Design a cover for a pair of unused M5 accessory threads in the outside wall of a panel-washing robot. The threads are 44 mm apart, on a line that falls 9 degrees toward the robot's end. A moving track passes close by: its top runs level, 15 mm below the midpoint between the threads, and its side face is 6 mm out from the wall. Above, the wall folds away 22 mm from the line of threads. The cover carries no load, but sees spray, grit and sun, and comes off with a hand tool when an accessory is fitted. We need 400 a year, four to a robot.

With no load to carry, a flat plate is enough. It is laser-cut from 2 mm 5052 aluminium, tumbled to take off the sharp edges, and powder-coated against the weather.

The track decides the outline. The plate is 67 mm long and reaches 13 mm above the line of threads but only 9 mm below it, so that its lower outer corner stays just above the track's top although the line slopes. Corners of 7 mm radius give a little more room there.

Two 5.5 mm holes, 44 mm apart, take M5 button-head screws. Plate and head together stand 2 + 2.75 = 4.75 mm from the wall, inside the 6 mm gap to the track's side.

The part in CadQuery (millimetres):

```python
"""Blanking plate. A flat oblong over a pair of accessory threads in the wall."""

import cadquery as cq

SKIN_T = 2
BLANK_PITCH = 44
BLANK_L = 67
BLANK_SPAN = (-9, 13)
BLANK_CORNER = 7
CLEAR = {3: 3.4, 4: 4.5, 5: 5.5, 6: 6.6, 8: 8.4}


result = (
    cq.Workplane("XY")
    .center(0, sum(BLANK_SPAN) / 2)
    .rect(BLANK_L, BLANK_SPAN[1] - BLANK_SPAN[0])
    .extrude(SKIN_T)
    .edges("|Z")
    .fillet(BLANK_CORNER)
    .cut(
        cq.Workplane("XY")
        .rarray(BLANK_PITCH, 1, 2, 1)
        .circle(CLEAR[5] / 2)
        .extrude(SKIN_T)
    )
)
```
